This is the front half of a burette's head. Measure from the pump's vertical axis and the handwheels' axle height.

- Rear half: joins 12 mm behind the axis; four 2.9 mm screws from behind at x ±20.6, 48.5 below, and ±22, 31 above, through posts that end 17 forward; two snap hooks at ±18.7, 131 below.
- Circuit board: 49 wide, front face 20 forward, 2.2 mm screws at (±10, 33), (-14, -24), (2, -24).
- Display: visible area 44 x 20, centred 14.5 above, read from above at arm's length.
- Four keys: 9 mm, 12.5 apart, 12.5 below, each with a sealing lip.
- Cell pack: 29.4 x 14.7 x 51, upright, from 133.8 below.
- Passing through: sleeve 36 mm at the bottom, bellows collar 22 mm at the top, 6 mm axle 7.8 behind.
- Two sockets on the right, 25 and 37.5 below, 22.5 forward.
- Handwheels start at x ±31.
- Splashes, fumes. 2,000 yearly.

Sleeve, collar and axle all cross the shell, and closed holes would mean threading it over them. I make those openings slots that run back to the seam. The shell then slides on from the front, and the mould opens the same way.

It is moulded in ASA with 2.5 mm walls and 1° of draft. At its widest it is 60.4 mm, which leaves 0.8 mm to each handwheel. The panel leans back 7° towards the reader. A bevelled recess, 1.2 mm deep, frames the 44 x 20 opening, and the window is glued behind it.

The keys need a face square to their travel to seal on, which the leaning panel isn't, so a flat upright seat is formed behind their 9.5 mm holes. Bosses for board and case screws stand along the pull and are cored. Ribs cradle the cell pack in the foot, and a stop rib stands above it.

Two grooves at the foot take snap hooks from the rear half. They undercut the pull by about 0.6 mm, so the mould needs a slide from below to form them. The sockets' 10 mm holes lie across the pull, so they are drilled after moulding.

The model, in CadQuery:

```python
"""Front shell."""

import cadquery as cq
from math import cos, radians, sin, tan

DRAFT = 1
FINE_DRAFT = 0.5  # on long cores and bosses
SLEEVE_R = 18
WALL = 2.5
SEAM_Y = 12
EDGE_R = 2.5
HEAD_BOTTOM, WAIST, CREASE, HEAD_CORNER, HEAD_TOP = -139, -90.5, -28.5, 41, 44.5
FOOT_W, BELLY_W, BROW_W = 22, 30.2, 28.6  # half widths at the seam
CREASE_Y, SLOPE = -35, 7
LIP_H = 2
HOOK_X, HOOK_T, HOOK_W, HOOK_Z, HOOK_TIP, HOOK_CATCH, HOOK_BARB = 18.7, 1.1, 5, -131, 3, 5.3, 0.6  # close the seam at the foot
BEZEL_Z, BEZEL_W, BEZEL_SIDE, BEZEL_H, BEZEL_DEPTH, VIEW_W, VIEW_H = 14.5, 48, 22, 28.5, 1.2, 44, 20
KEY_D, KEY_Z, KEY_FRONT, KEY_L = 9, -12.5, -37, 9
KEY_SEAT = -30.7
KEY_LIP_R = 6.1
KEYS = [(i - 1.5) * 12.5 for i in range(4)]
BOSS_D = 6
PILOT_D = 2.4
SMALL_BOSS_D = 4.6
SMALL_PILOT_D = 1.8
CASE_SCREWS = [(s * x, z) for s in (-1, 1) for x, z in ((20.6, -48.5), (22, 31))]
CASE_JOINT_Y = -17
JACKS, JACK_HOLE_D, JACK_Y = (-37.5, -25), 10, -22.5  # charging and data sockets
PACK_W, PACK_T, PACK_L, PACK_Z, CRADLES = 29.4, 14.7, 51, -133.8, (-124, -94)  # two AA cells side by side in one sleeve
PACK_Y = CREASE_Y + 2 + PACK_T / 2
BOARD_Y = -20
BOARD_SCREWS = [(-10, 33), (10, 33), (-14, -24), (2, -24)]
MODULE = 0.8
PINION_TEETH = 17
GEAR_TEETH = 35
RACK_D = 8
PITCH_R = MODULE * PINION_TEETH / 2
LAY_Y = RACK_D / 2 - MODULE + PITCH_R
CENTRES = MODULE * (PINION_TEETH + GEAR_TEETH) / 2
MESHES = [radians(3 * 360 / (2 * PINION_TEETH)), radians(7 * 360 / (PINION_TEETH + GEAR_TEETH))]  # here all wheels mesh with a tooth pointing forward
IDLER_Y = LAY_Y - CENTRES * cos(MESHES[1])
AXLE_Y = IDLER_Y + 2 * PITCH_R * cos(MESHES[0])
COLLAR_R = 11


def hole(at, way, d, depth):
    return cq.Solid.makeCylinder(d / 2, depth, at, way)


def post(at, way, d, length):
    """A boss or hole that widens from its tip at the given place."""
    return cq.Solid.makeCone(d / 2, d / 2 + length * tan(radians(FINE_DRAFT)), length, at, way)


def cored(at, way, d, depth):
    """A moulded hole that narrows from its mouth at the given place."""
    return cq.Solid.makeCone(d / 2, d / 2 - depth * tan(radians(FINE_DRAFT)), depth, at, way)


def drafted(outline, way, draft):
    """The solid from an outline along a vector; it narrows by the draft angle and keeps its corners sharp."""
    way = cq.Vector(way)
    end = outline.offset2D(-way.Length * tan(radians(draft)), "intersection")[0].translate(way)
    return cq.Solid.makeLoft([outline, end])


def at_y(y):
    """The plane at this y, with x to the right and z up; it faces the front."""
    return cq.Workplane("XZ", origin=(0, y, 0))


def head_outline(inset):
    """The housing's outline at the seam, facing the front."""
    foot, brow, bottom, corner = FOOT_W - inset, BROW_W - inset, HEAD_BOTTOM + inset, HEAD_CORNER - 0.9 * inset
    outline = (
        at_y(SEAM_Y)
        .moveTo(-foot, WAIST)
        .lineTo(-foot, bottom)
        .lineTo(foot, bottom)
        .lineTo(foot, WAIST)
        .threePointArc((BELLY_W - inset, 0), (brow, corner))
        .threePointArc((0, HEAD_TOP - inset), (-brow, corner))
        .threePointArc((inset - BELLY_W, 0), (-foot, WAIST))
        .close()
        .val()
    )
    outline = outline.fillet2D(4 - inset, [v for v in outline.Vertices() if abs(v.Z - WAIST) > 1])
    return outline.fillet2D(30 + inset, [v for v in outline.Vertices() if abs(v.Z - WAIST) < 1])


def face_y(z):
    """The y of the sloping panel."""
    return CREASE_Y + (z - CREASE) * tan(radians(SLOPE))


PANEL = cq.Plane((0, face_y(BEZEL_Z), BEZEL_Z), (1, 0, 0), (0, -cos(radians(SLOPE)), sin(radians(SLOPE))))


def front_body(inset=0):
    low, high = HEAD_BOTTOM - 1, HEAD_TOP + 1
    side = (
        cq.Workplane("YZ", origin=(-2 * BELLY_W, 0, 0))
        .polyline([
            (CREASE_Y + inset, low),
            (SEAM_Y + 1, low),
            (SEAM_Y + 1, high),
            (face_y(high) + inset / cos(radians(SLOPE)), high),
            (CREASE_Y + inset, CREASE),
        ])
        .close()
        .extrude(4 * BELLY_W)
        .edges(cq.selectors.NearestToPointSelector((0, CREASE_Y + inset, CREASE)))
        .fillet(12 - inset)
    )
    body = cq.Workplane(obj=drafted(head_outline(inset), (0, CREASE_Y - SEAM_Y - 1, 0), DRAFT)).intersect(side)
    if not inset:
        panel = body.faces().filter(lambda f: f.normalAt().y < -0.9)
        body = panel.edges().filter(lambda e: abs(e.Center().x) > 1 or abs(e.Center().z - CREASE) > 5).fillet(EDGE_R)
    return body


def notches():
    """The open slots in which sleeve and bellows lie."""
    cuts = []
    for radius, z in ((SLEEVE_R + 0.1, HEAD_BOTTOM - 1), (COLLAR_R, HEAD_TOP - 5)):
        half = [(radius + k * tan(radians(DRAFT)), k) for k in (0, SEAM_Y)]
        points = half + [(-x, k) for x, k in reversed(half)]
        cuts.append(cq.Workplane("XY", origin=(0, 0, z)).polyline(points).close().extrude(6))
    return cuts


def passages():
    """The round openings for sleeve and bellows."""
    return [hole((0, 0, HEAD_BOTTOM - 1), (0, 0, 1), 2 * SLEEVE_R + 0.2, 6), hole((0, 0, HEAD_TOP + 1), (0, 0, -1), 2 * COLLAR_R, 6)]


def axle_slot():
    return (
        cq.Workplane("YZ", origin=(-BELLY_W - 1, 0, 0))
        .moveTo(AXLE_Y - 0.5, -3.5)
        .radiusArc((AXLE_Y - 0.5, 3.5), 3.55)
        .lineTo(SEAM_Y, 3.8)
        .lineTo(SEAM_Y, -3.8)
        .close()
        .extrude(2 * (BELLY_W + 1))
    )


def hook_grooves():
    """Open at the bottom, where a blade frees the hooks."""
    width, height = HOOK_T + 2 * HOOK_BARB + 0.2, HOOK_CATCH - HOOK_TIP + 0.4
    mouths = (
        cq.Workplane("XY", origin=(0, 0, HOOK_Z + HOOK_W / 2 + 0.5))
        .pushPoints([(s * HOOK_X, HOOK_CATCH + 0.05 - height / 2) for s in (-1, 1)])
        .rect(width, height)
    )
    return [drafted(m, (0, 0, HEAD_BOTTOM - HOOK_Z - HOOK_W), -FINE_DRAFT) for m in mouths.vals()]


jacks = True

front = (0, -1, 0)

room = front_body(WALL)
bosses = [post((x, CASE_JOINT_Y, z), front, BOSS_D - 0.4, 20) for x, z in CASE_SCREWS]
bosses += [post((x, BOARD_Y, z), front, SMALL_BOSS_D, 15) for x, z in BOARD_SCREWS]
for boss in bosses:
    room = room.cut(boss)
ribs = at_y(CASE_JOINT_Y - 2).pushPoints([(x * 1.25, z) for x, z in CASE_SCREWS]).rect(7, 1.2)
for rib in ribs.vals():
    room = room.cut(drafted(rib, (0, -20, 0), -FINE_DRAFT))

# the battery's bay
cradles = at_y(PACK_Y + 3).pushPoints([(0, z) for z in CRADLES]).rect(2 * FOOT_W, 1.4).vals()
cradles += at_y(PACK_Y + 3).center(0, PACK_Z + PACK_L + 0.7).rect(PACK_W / 3, 1.4).vals()
for cradle in cradles:
    room = room.cut(drafted(cradle, (0, CREASE_Y - PACK_Y - 4, 0), -FINE_DRAFT))
pack = (
    cq.Workplane("XY", origin=(0, PACK_Y - PACK_T / 2 + 1.3 * PACK_T / 2, PACK_Z - 0.2))
    .rect(PACK_W + 0.2, 1.3 * PACK_T)
    .extrude(PACK_L + 0.2)
    .edges("|Z")
    .fillet(PACK_T / 2)
)
room = room.union(pack)

# a flat seat for the keys' lips
seat_h, recess_h = 2 * KEY_LIP_R + 2.4, 2 * KEY_LIP_R + 0.6
room = room.cut(at_y(KEY_SEAT).center(0, KEY_Z).slot2D(2 * KEYS[-1] + seat_h, seat_h).extrude(WALL))
room = room.union(at_y(KEY_SEAT).center(0, KEY_Z).slot2D(2 * KEYS[-1] + recess_h, recess_h).extrude(-WALL))

shell = front_body().cut(room)
shell = shell.cut(cq.Solid.extrudeLinear(head_outline(WALL / 2), [], cq.Vector(0, -LIP_H - 0.2, 0)))
for cut in (*passages(), *notches(), axle_slot(), *hook_grooves()):
    shell = shell.cut(cut)

bezel = (
    cq.Workplane(PANEL)
    .workplane(offset=0.01)
    .moveTo(-BEZEL_W / 2, -BEZEL_SIDE / 2)
    .threePointArc((0, -BEZEL_H / 2), (BEZEL_W / 2, -BEZEL_SIDE / 2))
    .lineTo(BEZEL_W / 2, BEZEL_SIDE / 2)
    .threePointArc((0, BEZEL_H / 2), (-BEZEL_W / 2, BEZEL_SIDE / 2))
    .close()
    .val()
)
view = cq.Workplane(PANEL).workplane(offset=-BEZEL_DEPTH).rect(VIEW_W, VIEW_H).val()
shell = shell.cut(cq.Workplane(obj=cq.Solid.makeLoft([bezel, view])))
shell = shell.cut(cq.Solid.extrudeLinear(view, [], cq.Vector(0, WALL, 0)))

holes = [hole((x, KEY_FRONT, KEY_Z), (0, 1, 0), KEY_D + 0.5, KEY_L) for x in KEYS]
holes += [cored((x, CASE_JOINT_Y, z), front, PILOT_D, CASE_JOINT_Y - max(face_y(z), CREASE_Y + 1) - 2.2) for x, z in CASE_SCREWS]
holes += [cored((x, BOARD_Y, z), front, SMALL_PILOT_D, BOARD_Y - face_y(z) - 1.8) for x, z in BOARD_SCREWS]
holes += [hole((BELLY_W, JACK_Y, z), (-1, 0, 0), JACK_HOLE_D, 6) for z in JACKS if jacks]
for cut in holes:
    shell = shell.cut(cut)

result = shell
```
